Front body cover for a driverless sweeper, 200 a year, with tooling money tight. Datum: floor, centre line, 205 ahead of the drive axle; minus y is forward.

Fixings:
- Cheek bosses, 11 across, pass the front wall on each side, 274 ± 13 from the centre line, at heights 214 and 262. That wall is at y −186 at height 320, its foot 4° further forward.
- Three M4 screws under the lidar at height 358: (±20, −260) and (0, −184). The lidar's cable drops through at (0, −226), and the heads of its own two M3 screws need room at (±20, −226).
- Glued blocks inside the sides, near x ±385, y 12, height 90.

Lamps with M16 threads sit at (±333, −67, 303). Status LEDs shine up through the top at (±123, −180). A camera and charging panel closes the nose.

Electronics inside reach 357 high, within x ±130. Wheel guards reach x ±413 at y 120. Brushes, 530 across, turn at (±201, −246) and need free swing. Their motors stand over them in pods, ahead of the front wall, and their arms pass back under that wall. A second cover meets this one along a seam from y −59 in the middle to 132 at the sides; they mustn't touch when warm. Trolleys will bump it.

At almost 850 mm wide, an injection mould would cost far more than 200 covers a year can repay. I vacuum-form the hood in ABS with a 3 mm wall over a one-sided tool, then rout and drill the openings. ABS takes bumps without cracking.

Forming sets the shape. Side and front walls have 4° of draft, and the top edges have a 10 mm radius so the sheet doesn't thin too much. Forming can't add ribs, so the tops are crowned for stiffness.

The lower edge runs 30 above the floor along the sides. It rises to 140 at the front end of the sides, to 216 in the front wall where the brush arms pass, and to 148 under the middle of the nose. The lidar stands in a well with its floor at 358.

The rear edge stops 2 mm short of the seam line. If the other cover does the same, the 4 mm gap takes up the growth of both. The cheek holes are 13, so the bosses pass through and bear on what lies behind, and the screws don't squeeze the hood. Sideways, holes of 11.5 would be too tight: they would leave 0.25 mm a side, but 20 °C of warming makes the ABS outgrow the steel behind it by 287 × 20 × 0.000078 = 0.45 mm at the outer bosses. Holes of 13 leave 1 mm a side.

The model, in FreeCAD:

```python
"""Hood."""

import math

import FreeCAD as App
import Part
from FreeCAD import Vector

SHELL = 3  # wall of the formed covers
SKIRT_Z = 30  # lower edge of the covers
DRAFT = 4
EDGE_R = 10  # top edges; the front corners have 2 more
BELT_R, BELT_END_R = 18, 9
SEAM_GAP = 4
CROWN_X = 460
SHOULDER_TOP = [(-360, 361, 88), (-200, 364, 84), (-70, 367, 78), (85, 372, 74), (260, 372, 70)]
DECK_TOP = [(-360, 350, 88), (-200, 371, 88), (-70, 379, 92), (85, 383, 104), (260, 376, 110)]
UPPER_Z = 320
UPPER_WALL = [(-260, 268), (-185, 304), (-70, 351), (30, 378), (133, 383), (215, 366), (306, 332), (448, 267), (540, 220)]
LOWER_WALL = [(-260, 304), (-198, 338), (-106, 381), (24, 418), (150, 422), (228, 408), (320, 373), (448, 306), (540, 252)]
BELT = [(-260, 277, 198), (-118, 342, 202), (30, 386, 206), (143, 390, 214), (230, 367, 236), (320, 329, 277), (420, 281, 304), (540, 221, 308)]
FRONT_Y = -186  # wall behind the pods, at UPPER_Z
NOTCH_X, NOTCH_TURN = 190, 38  # where the front wall turns toward the nose
NOSE_Y, NOSE_Z, NOSE_LEAN = -307, 360, 5.5
NOSE_FACET = [(77, -307, 360), (84, -323, 195), (114, -285, 200)]
NOSE_SIDE = [(84, -297, 360), (114, -285, 200), (132, -240, 200)]
RAMP = 27
DECK_EDGE = [(64, -297, 361), (93, -100, 373), (257, 76, 351)]
SEAM = [(101, -59), (232, 85), (364, 132), (480, 132)]  # between hood and rear cover, in plan
SEAM_KNEE, SEAM_LEAN = (370, 314), 6  # x and z from where it leans back down the side
ARCH = [(24, 30), (-95, 131), (-215, 142)]  # lower edge over the brushes: y, z
ARCH_X = 305
CHIN = [(55, 148), (139, 216), (250, 216), (250, 168), (294, 168), (318, 138), (350, 138)]  # lower edge from the front: x, z
CHIN_Y = -177
LAMP = (333, -67, 303)
LAMP_NOTCH = [(313, -70, 329), (322, -150, 318), (350, -72, 282)]
LIDAR_Y, LIDAR_Z = -226, 358  # axis, and the floor of its well
LIDAR_WELL = [(0, -282), (42, -282), (44, -215), (27, -160), (0, -160)]
ROUTER_R = 6  # least radius for inside corners of trimmed edges


def sin(a):
    return math.sin(math.radians(a))


def cos(a):
    return math.cos(math.radians(a))


def tan(a):
    return math.tan(math.radians(a))


def both(points):
    """A closed outline from its half on +x."""
    return [*points, *[(-p[0], *p[1:]) for p in points[::-1] if p[0]]]


def facing(at, normal):
    """A plane, as a point on it and its normal."""
    return Vector(at), Vector(normal).normalize()


def through(a, b, c, out):
    """The plane through three corners, facing the way of out."""
    n = (Vector(b) - Vector(a)).cross(Vector(c) - Vector(a))
    return facing(a, n if n.dot(Vector(out)) > 0 else n * -1)


def sloping(a, b, slope):
    """The plane through the edge a-b that falls at that slope to the right of it."""
    run = Vector(b[1] - a[1], a[0] - b[0], 0).normalize()
    return through(a, b, Vector(a) + run * cos(slope) - Vector(0, 0, sin(slope)), run * sin(slope) + Vector(0, 0, cos(slope)))


def pair(*planes):
    return [facing(mirrored(at, s), mirrored(normal, s)) for at, normal in planes for s in (1, -1)]


def behind(shape, plane, shift=0):
    """What of the shape lies behind the plane, when that is moved ahead by shift."""
    at, normal = plane
    block = Part.makeBox(3000, 3000, 1500, Vector(-1500, -1500, 0))
    block.Placement = App.Placement(at + normal * shift, App.Rotation(Vector(0, 0, 1), normal))
    return shape.cut(block)


def faceted(planes, inset=0, box=((-480, -420, -40), (480, 560, 440))):
    """What lies behind all these planes, each moved in by inset."""
    low, high = Vector(box[0]), Vector(box[1])
    size = high - low
    block = Part.makeBox(size.x, size.y, size.z, low)
    for plane in planes:
        block = behind(block, plane, -inset)
    return block


def crowned(rows, inset=0):
    """All that lies under a crowned top."""
    wires = []
    for y, z, fall in rows:
        edge = z - fall - inset * math.hypot(1, 2 * fall / CROWN_X)
        left, right = Vector(-CROWN_X, y, edge), Vector(CROWN_X, y, edge)
        crown = Part.BezierCurve()
        crown.setPoles([left, Vector(0, y, 2 * (z - inset) - edge), right])
        corners = [right, Vector(CROWN_X, y, -60), Vector(-CROWN_X, y, -60), left]
        wires.append(Part.Wire([crown.toShape(), *[Part.makeLine(a, b) for a, b in zip(corners, corners[1:])]]))
    return Part.makeLoft(wires, True, False, False, 8)


def walled(rows, level, inset=0):
    """All that lies between two drafted side walls."""
    curve = Part.BSplineCurve()
    curve.interpolate([Vector(x, y, 0) for y, x in rows])
    line = curve.toShape()
    stations = [line.FirstParameter, *[line.getParameterByLength(line.Length * k / 16) for k in range(1, 16)], line.LastParameter]
    wires = []
    for z in (-20, 420):
        out = (level - z) * tan(DRAFT) - inset / cos(DRAFT)
        points = [line.valueAt(t) + line.tangentAt(t).cross(Vector(0, 0, 1)) * out + Vector(0, 0, z) for t in stations]
        others = [mirrored(p, -1) for p in points[::-1]]
        walls = []
        for side in (points, others):
            wall = Part.BSplineCurve()
            wall.interpolate(Points=side, Parameters=[float(k) for k in range(17)])
            walls.append(wall.toShape())
        wires.append(Part.Wire([walls[0], Part.makeLine(points[-1], others[0]), walls[1], Part.makeLine(others[-1], points[0])]))
    return Part.makeLoft(wires, True, True)


def under_belt(inset=0):
    wires = []
    for k, (y, x, z) in enumerate(BELT):
        a, b = BELT[max(k - 1, 0)], BELT[min(k + 1, len(BELT) - 1)]
        z -= inset * math.sqrt(2 + ((b[1] + b[2] - a[1] - a[2]) / (b[0] - a[0])) ** 2)
        points = [Vector(p) for p in both([(x - 24, y, z + 24), (x + 70, y, z - 70), (x + 70, y, -60)])]
        wires.append(Part.Wire([Part.makeLine(p, q) for p, q in zip(points, points[1:] + points[:1])]))
    return Part.makeLoft(wires, True, False, False, 8)


FRONT = facing((0, FRONT_Y, UPPER_Z), (0, -cos(DRAFT), sin(DRAFT)))
DIAGONAL = facing((NOTCH_X, FRONT_Y, UPPER_Z), (sin(NOTCH_TURN) * cos(DRAFT), -cos(NOTCH_TURN) * cos(DRAFT), sin(DRAFT)))
NOSE = facing((0, NOSE_Y, NOSE_Z), (0, -cos(NOSE_LEAN), sin(NOSE_LEAN)))
LAMP_FACE = facing(LAMP, (0, -cos(DRAFT), sin(DRAFT)))
HOOD_END = facing((0, 200, 0), (0, 1, 0.05))  # the forming tools run on past the seam


def edges_of(shape):
    return [e for e in shape.Edges if not e.Degenerated]


def middle(edge):
    return edge.valueAt(edge.getParameterByLength(edge.Length / 2))


def top_face(part):
    """The largest curved face that lies flat."""
    def lies_flat(face):
        u0, u1, v0, v1 = face.ParameterRange
        return abs(face.normalAt((u0 + u1) / 2, (v0 + v1) / 2).z) > 0.8

    return max((f for f in part.Faces if not isinstance(f.Surface, Part.Plane) and lies_flat(f)), key=lambda f: f.Area)


def on_plane(edge, plane, inset=0):
    at, normal = plane
    points = (edge.valueAt(edge.FirstParameter), middle(edge), edge.valueAt(edge.LastParameter))
    return all(abs((p - at).dot(normal) + inset) < 0.01 for p in points)


def upright(edges):
    return [e for e in edges if abs(e.tangentAt(e.getParameterByLength(e.Length / 2)).z) > 0.85]


def new_edges(shape, *before):
    """The edges where the shapes before it were cut by each other."""
    old = Part.makeCompound([e for s in before for e in edges_of(s)])
    return [e for e in edges_of(shape) if Part.Vertex(middle(e)).distToShape(old)[0] > 0.01]


def pocket(outline, floor, draft, radius, grow):
    """A drafted well with rounded corners, as a solid to cut with."""
    corners = [(x, y, floor) for x, y in outline[1:-1]]
    walls = [facing(a, Vector(b[1] - a[1], a[0] - b[0], 0).normalize() * cos(draft) - Vector(0, 0, sin(draft))) for a, b in zip(corners, corners[1:])]
    ends = [facing((0, y, floor), (0, way * cos(draft), -sin(draft))) for (_, y), way in ((outline[0], -1), (outline[-1], 1))]
    well = faceted([*pair(*walls), *ends, facing((0, 0, floor), (0, 0, -1))], -grow)
    well = well.makeFillet(3 * radius + grow, [e for e in well.Edges if e.BoundBox.ZLength > 5])
    return well.makeFillet(radius + grow, min(well.Faces, key=lambda f: f.CenterOfMass.z).Edges)


def lamp_notch(grow):
    a, b, c = LAMP_NOTCH
    inner = through(a, b, (a[0] + 6, a[1], a[2] - 45), (-1, 0, 0))
    floor = through(c, (b[0] + 4, b[1], b[2] - 20), (c[0] - 40, c[1], c[2] + 4), (0, 0, -1))
    planes = [inner, floor, facing(LAMP, LAMP_FACE[1] * -1)]
    notch = faceted(planes, -grow, ((290, -230, 250), (400, -40, 380)))
    return notch.makeFillet(6 + grow, [e for e in notch.Edges if len([p for p in planes if on_plane(e, p, -grow)]) == 2])


def skirt(inset, end, radius, other):
    """The lower wall up to the belt line, between the plane of its rounded end and the other one."""
    lower = walled(LOWER_WALL, SKIRT_Z, inset).common(under_belt(inset))
    lower = behind(lower, other)
    lower = behind(lower, end, 30)
    creases = [e for e in edges_of(lower) if e.BoundBox.YLength > 300 and middle(e).z > 100]
    creases.sort(key=lambda e: middle(e).x)
    lower = lower.makeFillet(BELT_R - inset, [creases[0], creases[-1]])
    lower = behind(lower, end, -inset)
    return lower.makeFillet(radius - inset, [e for e in edges_of(lower) if on_plane(e, end, inset) and e.BoundBox.XLength < 100])


def shoulders(inset=0):
    """The hood's main body with its nose."""
    plan = faceted([FRONT], inset)
    plan = plan.fuse(faceted([*pair(DIAGONAL), facing((0, -285, 0), (0, -1, 0))], inset, ((-NOTCH_X - 60, -420, -40), (NOTCH_X + 60, -150, 440))))
    plan = plan.fuse(faceted([NOSE, *pair(through(*NOSE_FACET, (1, -1, 0)), through(*NOSE_SIDE, (1, 0, 0)))], inset, ((-300, -420, -40), (300, -170, 440))))
    plan = behind(plan, facing((0, 0, SKIRT_Z + 90), (0, 0, -1)))
    plan = behind(plan, facing((0, 0, 385), (0, 0, 1)))
    plan = plan.makeFillet(25 + inset, [e for e in upright(edges_of(plan)) if on_plane(e, FRONT, inset) and abs(middle(e).x) < 250])

    upper = walled(UPPER_WALL, UPPER_Z, inset).fuse(faceted([], 0, ((-200, -400, -20), (200, -200, 420))))
    upper = upper.common(plan).common(crowned(SHOULDER_TOP, inset))
    upper = behind(upper, HOOD_END)
    corners = [e for e in upright(edges_of(upper)) if middle(e).y < -235]
    roots = [e for e in corners if any(on_plane(e, p, inset) for p in pair(DIAGONAL))]
    upper = upper.makeFillet(6 + inset, roots)
    upper = upper.makeFillet(EDGE_R + 2 - inset, [e for e in upright(edges_of(upper)) if middle(e).y < -280 or on_plane(e, FRONT, inset) and abs(middle(e).x) > 280])
    return upper.makeFillet(EDGE_R - inset, [e for e in edges_of(top_face(upper)) if not on_plane(e, HOOD_END)])


def hood_form(inset=0):
    ramps = [pair(sloping(*DECK_EDGE[k:k + 2], RAMP)) for k in (0, 1)]
    well = pocket(LIDAR_WELL, LIDAR_Z, 90 - RAMP, 6, inset)

    deck = faceted(ramps[0], inset, ((-300, -310, 353), (300, 100, 440)))
    deck = deck.fuse(faceted(ramps[1], inset, ((-330, -190, 325), (330, 190, 440))))
    deck = deck.common(crowned(DECK_TOP, inset))
    deck = behind(deck, HOOD_END)
    deck = deck.makeFillet(2 * EDGE_R - inset, [e for e in edges_of(top_face(deck)) if any(on_plane(e, p, inset) for p in ramps[0] + ramps[1])])
    sunk = deck.cut(well)
    deck = sunk.makeFillet(EDGE_R - inset, new_edges(sunk, deck, well))
    deck = behind(deck, facing((0, DECK_EDGE[0][1] + 5, 0), (0, -1, 0)))

    body = shoulders(inset)
    notch = lamp_notch(inset)
    notches = [notch, notch.mirror(Vector(0, 0, 0), Vector(1, 0, 0))]
    form = body.cut(notches)
    form = form.makeFillet(8 - inset, [e for e in new_edges(form, body, *notches) if abs(middle(e).x) > 280 and e.Length > 0.01])
    form = form.cut(well)
    form = form.fuse(deck)
    form = form.fuse(skirt(inset, FRONT, BELT_END_R, HOOD_END))
    return form.removeSplitter()


def rounded(points, radii):
    """A flat face from its corners and the radius of each."""
    corners = []
    for a, p, b, r in zip(points[-1:] + points[:-1], points, points[1:] + points[:1], radii):
        u, v = (a - p).normalize(), (b - p).normalize()
        half = u.getAngle(v) / 2
        run = r / math.tan(half)
        corners.append((p + u * run, p + (u + v).normalize() * (r / math.sin(half) - r), p + v * run, r))
    edges = []
    for (start, mid, end, r), following in zip(corners, corners[1:] + corners[:1]):
        if r:
            edges.append(Part.Arc(start, mid, end).toShape())
        edges.append(Part.makeLine(end, following[0]))
    return Part.Face(Part.Wire(edges))


def moved_right(outline, amount):
    """The corners of a closed outline when each side moves to its right."""
    points = [Vector(x, y, 0) for x, y in outline]
    moved = []
    for a, p, b in zip(points[-1:] + points[:-1], points, points[1:] + points[:1]):
        m = (p - a).normalize().cross(Vector(0, 0, 1))
        n = (b - p).normalize().cross(Vector(0, 0, 1))
        moved.append(p + (m + n) * (amount / (1 + m.dot(n))))
    return moved


def bore(places, diameter, depth, start=0):
    """Plain holes that go in against the direction of each place, as solids to cut with."""
    return [Part.makeCylinder(diameter / 2, depth + start, at + way * start, way * -1) for at, way in places]


SIDES = (1, -1)
UP = (0, 0, 1)
CLEAR = {3: 3.4, 4: 4.5, 5: 5.5, 6: 6.6}  # clearance holes
BEZEL = [(50, -34), (73, -146), (47, -179)]
BEZEL_LAP = 4
BROW_Y, BROW = -24, (148, 30)
LENS_LED = (123, -180)
LED_HOLE = 6
LAMP_THREAD = 16
LIDAR_SCREWS = [(-20, -260), (20, -260), (0, -184)]
LIDAR_PASS = 24
POST_X = 274
CHEEK_SCREWS = [FRONT[0] + Vector(POST_X + x, (z - UPPER_Z) * tan(DRAFT), z - UPPER_Z) for x in (-13, 13) for z in (214, 262)]


def mirrored(point, side):
    return Vector(side * point.x, point.y, point.z)


def seam_outline(shift):
    """All that lies behind the seam, when that is moved back by shift."""
    points = moved_right(both([*SEAM, (SEAM[-1][0], 600)]), -shift)
    return rounded(points, [2 * ROUTER_R - shift if abs(p.x) < 400 else 0 for p in points])


def seam_side(shift):
    """The seam down the side: y, z."""
    y, z = SEAM[-1][1] + shift, SEAM_KNEE[1]
    return [(y, z), (y + (z - 15) * tan(SEAM_LEAN), 15)]


def behind_seam(shift):
    side = seam_side(shift)
    rear = seam_outline(shift).extrude(Vector(0, 0, 420))
    for s in SIDES:
        outline = [*side, (side[0][0] - 10, side[1][1]), (side[0][0] - 10, side[0][1])]
        points = [Vector(s * SEAM_KNEE[0], y, z) for y, z in outline]
        rear = rear.cut(rounded(points, [0] * 4).extrude(Vector(s * 150, 0, 0)))
    return rear


def arch_outline(x):
    (rear, low), _, (front, high) = ARCH
    outline = [(rear + 20, low - 15), *ARCH[1:], (front - 20, high), (front - 20, low - 15)]
    return rounded([Vector(x, y, z) for y, z in outline], [0, 4 * ROUTER_R, 0, 0, 0])


def chin_outline():
    points = [Vector(x, CHIN_Y, z) for x, z in both([*CHIN, (CHIN[-1][0], 0)])]
    return rounded(points, [2 * ROUTER_R if abs(p.x) < CHIN[-1][0] else 0 for p in points])


def window(inset, corner):
    """The opening behind the bezel, as a solid to cut with."""
    y = NOSE_Y + SHELL + 1
    ahead = Vector(0, -40, 0)
    outline = moved_right(both([(BEZEL[0][0] - 2, BROW_Y), *BEZEL[1:]]), inset)
    pane = rounded([Vector(p.x, y, NOSE_Z + p.y) for p in outline], [16 - inset if p.y < -100 else 0 for p in outline])

    r = BROW[1] / 2 - inset
    x, z = BROW[0] / 2 - inset - r, NOSE_Z + BROW_Y
    a, b, c, d = Vector(-x, y, z - r), Vector(x, y, z - r), Vector(x, y, z + r), Vector(-x, y, z + r)
    brow = Part.Face(Part.Wire([
        Part.makeLine(a, b),
        Part.Arc(b, Vector(x + r, y, z), c).toShape(),
        Part.makeLine(c, d),
        Part.Arc(d, Vector(-x - r, y, z), a).toShape(),
    ]))

    opening = pane.extrude(ahead).fuse(brow.extrude(ahead)).removeSplitter()
    corners = [e for e in opening.Edges if e.BoundBox.YLength > 30
               and -45 < middle(e).z - NOSE_Z < -30 and abs(middle(e).x) < BEZEL[0][0] + 4]
    return opening.makeFillet(corner, corners)


def lens_seat():
    """On the hood's shoulder, over the LED."""
    under = crowned(SHOULDER_TOP)
    inside = Part.makeLine(Vector(*LENS_LED, 400), Vector(*LENS_LED, 200)).common(under)
    point = max((v.Point for v in inside.Vertexes), key=lambda p: p.z)
    crown = max(under.Faces, key=lambda f: f.CenterOfMass.z)
    normal = crown.normalAt(*crown.Surface.parameter(point))
    return facing(point, normal if normal.z > 0 else normal * -1)


def hood_holes():
    return [([facing((x, y, LIDAR_Z), UP) for x, y in LIDAR_SCREWS], CLEAR[4]),
            ([facing((0, LIDAR_Y, LIDAR_Z), UP)], LIDAR_PASS),
            ([facing((s * LIDAR_HOLES / 2, LIDAR_Y, LIDAR_Z), UP) for s in SIDES], 8),
            ([facing(mirrored(p, s), FRONT[1]) for p in CHEEK_SCREWS for s in SIDES], CHEEK_BOSS + 2),  # lets the hood grow with heat
            (pair(LAMP_FACE), LAMP_THREAD + 0.25),
            (pair(lens_seat()), LED_HOLE)]


LIDAR_HOLES = 40
CHEEK_BOSS = 11

hood = hood_form().cut(hood_form(SHELL))
hood = behind(hood, facing((0, 0, SKIRT_Z), (0, 0, -1)))
hood = hood.cut(behind_seam(-SEAM_GAP / 2))
for side in SIDES:
    hood = hood.cut(arch_outline(side * ARCH_X).extrude(Vector(side * 160, 0, 0)))
hood = hood.cut(chin_outline().extrude(Vector(0, -200, 0)))
hood = hood.cut(window(BEZEL_LAP, 2))
for places, diameter in hood_holes():
    hood = hood.cut(bore(places, diameter, 8, 4))

result = hood
Part.show(result)
```
